We need the lid of a small flying toy's pod. It covers cell and motor, lets in cooling air and carries the stem by which the toy is caught. Heights are from the seam with the band below, angles anticlockwise from x.

- Band: 41.6 mm outside, 40.2 inside, with a notch 3.8 mm wide at 28 degrees.
- Three 1.7 x 10 mm screws, heads 3.2 mm, at radius 17.8 and -63, 57, 177 degrees, bite into columns 5 mm below the seam. At -63 and 177 the lid bears on a tray at the seam; at 57 the board lies bare, 3 mm below it, and needs clamping.
- Cell: 26 x 12 mm, its long edges rounded by 1.2, centred at (-0.8, -6), top at 7. The motor, 8.5 mm across at (0, 6.45), has a hook behind it that reaches up to 9 at y = 11.5; its leads at y = 8.2 arch up to 12.
- Stem: 4 mm tenon, 3.2 across its flats and 3.2 long, under an 8.8 mm flange; 1.7 mm screw from inside. 2 N sideways acts 48.5 mm above the flange's seat.
- 200,000 a year.

A 0.7 mm dome in PP is light and moulds quickly. It is half an ellipse whose middle lies 0.6 mm below the seam, so even its lowest part has draft.

The stem brings 2 N × 48.5 mm = 97 N mm. A 10 mm crown, 19.3 mm above the seam, gives its flange a flat seat, and a socket with two flats stops it from turning. Three ribs lead the load from the socket to the screw bosses, arched to clear the motor's leads.

Three inner and six outer slots open about 290 mm² to the air. Their walls reach inside the dome and end above the cell.

The screws sit in 4 mm wells with a 0.7 mm floor, so a 10 mm screw reaches its column. At 57 degrees a 3 mm foot presses on the board. Three short lips centre the cap in the band, and a 3.6 mm tab in the notch sets its angle.

The part in build123d (millimetres):

```python
"""Cap. Its z = 0 is the seam; SEAM_Z and DECK_Z are heights above the floor on which the toy stands."""

import math
from build123d import *

SEAM_Z = 41.6  # between hub band and cap
DECK_Z = 37.8  # underside of the board
SKIN = 0.7  # wall of ring, vanes, cup and cap
DRAFT, RIB_DRAFT = 1, 0.6
POD_R = 20.8
BAND_WALL = 0.7
FIT = 0.1  # clearance on each side between mouldings
SCREW_HOLE = 1.9
SCREW_R, SCREW_ANGLE = 17.8, -63
CAP_WALL, DOME_H, DOME_SINK = SKIN, 18.6, 0.6  # half an ellipse whose middle lies just under the seam, for draft
CROWN_D, CROWN_H, CROWN_BLEND = 10, 19.3, 0.7
INNER_VENTS = (3, 8.8, 11.9, 77)  # count, from radius, to radius, degrees
OUTER_VENTS = (6, 15, 17.5, 38)
VENT_RIM, VENT_FOOT = 0.7, 8.5  # each vent's wall reaches this far inside the dome, and ends above the cell
WELL_D, WELL_FLOOR, FOOT_D = 4, 0.7, 4
CAP_LIP_H, CAP_LIP_SPAN = 1, 10
CAP_RIB_KNEE, CAP_RIB_END = (10, 12.6), (16, 7.5)  # radius and height of the ribs' lower edge
TENON_D, TENON_FLATS, TENON_L = 4, 3.2, 3.2  # keys the stem to the cap
BOARD_T = 0.8
SWITCH_ANGLE = 28
SWITCH_NOTCH = 3.8
BOARD_TOP = DECK_Z + BOARD_T
ON_FLOOR = (Align.CENTER, Align.CENTER, Align.MIN)
HANGING = (Align.CENTER, Align.CENTER, Align.MAX)


def lean(height, angle=DRAFT):
    return height * math.tan(math.radians(angle))


def polar(radius, angle, z=0, across=0):
    """The place at a radius and an angle, with its x pointing outward."""
    return Rot(0, 0, angle) * Pos(radius, across, z)


def screw_places(z):
    return [polar(SCREW_R, SCREW_ANGLE + 120 * k, z) for k in range(3)]


def drafted(diameter, height):
    """A boss whose top lies at z = 0, and which widens toward its root below."""
    return Solid.make_cone(diameter / 2 + lean(height), diameter / 2, height).moved(Pos(0, 0, -height))


def dome(inset=0):
    """The cap's outer body, or what lies that far inside it."""
    across, high = POD_R - inset, DOME_H - inset
    start = math.asin(DOME_SINK / high)
    turns = [start + (math.pi / 2 - start) * k / 6 for k in range(7)]
    points = [(across * math.cos(turn), high * math.sin(turn) - DOME_SINK) for turn in turns]
    with BuildPart() as body:
        with BuildSketch(Plane.XZ.rotated((0, 0, SCREW_ANGLE + 16))):
            with BuildLine():
                Spline(points, tangents=((-math.tan(start), 1), (-1, 0)))
                Polyline(points[-1], (0, 0), points[0])
            make_face()
        revolve(axis=Axis.Z)
    return body.part


def vents(count, inner_r, outer_r, span, wall=0):
    """A row of curved slots, spaced evenly between the screws, or with a wall the rims round them."""
    with BuildSketch() as one:
        with BuildLine():
            inner, outer = (CenterArc((0, 0), r, -span / 2, span) for r in (inner_r, outer_r))
            Line(inner @ 0, outer @ 0)
            Line(inner @ 1, outer @ 1)
        make_face()
        fillet(one.vertices(), 0.5)
        if wall:
            offset(amount=wall)
    with BuildSketch(Plane.XY.offset(DOME_H)) as row:
        with PolarLocations(0, count, SCREW_ANGLE + 180 / count):
            add(one.sketch)
    return row.sketch


def vent_rims():
    with BuildPart() as rims:
        for row in (INNER_VENTS, OUTER_VENTS):
            extrude(vents(*row, wall=CAP_WALL), amount=VENT_FOOT - DOME_H)
        add(dome(CAP_WALL + VENT_RIM), mode=Mode.SUBTRACT)
    return rims.part


def well(wall=0):
    """A screw's well, or with a wall the boss round it."""
    floor, radius = (0 if wall else WELL_FLOOR), WELL_D / 2 + wall
    return Solid.make_cone(radius, radius + lean(DOME_H), DOME_H).moved(Pos(0, 0, floor))


def tenon(gap=0):
    """The stem's foot, with two flats, hanging from z = 0; with a gap, the socket round it."""
    with BuildPart() as foot:
        Cylinder(TENON_D / 2 + gap, TENON_L, align=HANGING)
        Box(2 * TENON_D, TENON_FLATS + 2 * gap, TENON_L, align=HANGING, mode=Mode.INTERSECT)
    return foot.part


socket_r, socket_z = (TENON_D + FIT) / 2 + CAP_WALL, CROWN_H - TENON_L - CAP_WALL
lip_r, root_r, (rib_r, rib_z) = POD_R - BAND_WALL - FIT, socket_r - CAP_WALL / 2, CAP_RIB_END
with BuildPart() as within:
    add(dome(CAP_WALL / 2))
    with Locations((0, 0, CROWN_H - CAP_WALL / 2)):
        add(drafted(CROWN_D - CAP_WALL, 3))
with BuildPart() as inside:  # screw bosses, and ribs that lead the stem's load to them
    with BuildSketch(*(Plane(polar(root_r, SCREW_ANGLE + 120 * k, rib_z)) for k in range(3))):
        Rectangle(rib_r - root_r, CAP_WALL, align=(Align.MIN, Align.CENTER))
    extrude(amount=CROWN_H - rib_z, taper=-RIB_DRAFT)
    with BuildSketch(Plane.XZ):
        Polygon((0, 0), (rib_r + 1, 0), (rib_r + 1, rib_z), CAP_RIB_END, CAP_RIB_KNEE, (root_r, socket_z + 0.3), (0, socket_z + 0.3), align=None)
    revolve(axis=Axis.Z, mode=Mode.SUBTRACT)
    with Locations(*screw_places(0)):
        add(well(CAP_WALL))
    add(within.part, mode=Mode.INTERSECT)
with BuildPart() as room:
    add(dome(CAP_WALL))
    with Locations((0, 0, CROWN_H - CAP_WALL)):
        add(drafted(CROWN_D - 2 * CAP_WALL, 3))
    add(vent_rims(), mode=Mode.SUBTRACT)
with BuildPart() as lip:
    with BuildSketch(Plane.XZ):
        Polygon((lip_r - CAP_WALL, -CAP_LIP_H), (lip_r - 0.3, -CAP_LIP_H), (lip_r, 0.3 - CAP_LIP_H), (lip_r, 0), (lip_r + 0.3, 0),
                (lip_r - 0.6, 6), (lip_r - CAP_WALL - lean(7), 6), align=None)
    revolve(axis=Axis.Z, revolution_arc=CAP_LIP_SPAN)
with BuildPart() as cap:
    add(dome())
    with Locations((0, 0, CROWN_H)):
        add(drafted(CROWN_D, 3))
    fillet(cap.edges(Select.NEW).sort_by(SortBy.LENGTH)[-1], CROWN_BLEND)
    fillet(cap.edges().group_by(Axis.Z)[-1], 0.4)
    add(room.part, mode=Mode.SUBTRACT)
    for row in (INNER_VENTS, OUTER_VENTS):
        extrude(vents(*row), amount=-DOME_H, mode=Mode.SUBTRACT)
    add(inside.part)
    with PolarLocations(0, 3, SCREW_ANGLE + 60 - CAP_LIP_SPAN / 2):
        add(lip.part)
    with Locations(screw_places(0)[1]):  # this foot clamps the board; the cell tray's eyes do so at the other two screws
        Cone(FOOT_D / 2 - 0.1, FOOT_D / 2, SEAM_Z - BOARD_TOP, align=HANGING)
    with Locations(*screw_places(0)):
        add(well(), mode=Mode.SUBTRACT)
        Cylinder(SCREW_HOLE / 2, 2 * DOME_H, mode=Mode.SUBTRACT)
    with Locations((0, 0, socket_z)):
        Cone(socket_r, socket_r + lean(TENON_L), TENON_L + CAP_WALL / 2, align=ON_FLOOR)
        Cylinder(SCREW_HOLE / 2, CAP_WALL, align=ON_FLOOR, mode=Mode.SUBTRACT)
    with Locations((0, 0, CROWN_H)):
        add(tenon(FIT / 2), mode=Mode.SUBTRACT)
    chamfer(cap.faces().sort_by(Axis.Z)[-1].inner_wires()[0].edges(), 0.3)
    with Locations(polar(lip_r, SWITCH_ANGLE)):  # a tab drops into the switch's notch and clocks the cap
        Box(BAND_WALL - FIT, SWITCH_NOTCH - 2 * FIT, CAP_LIP_H, align=(Align.MIN, Align.CENTER, Align.MAX))

result = cap.part
```
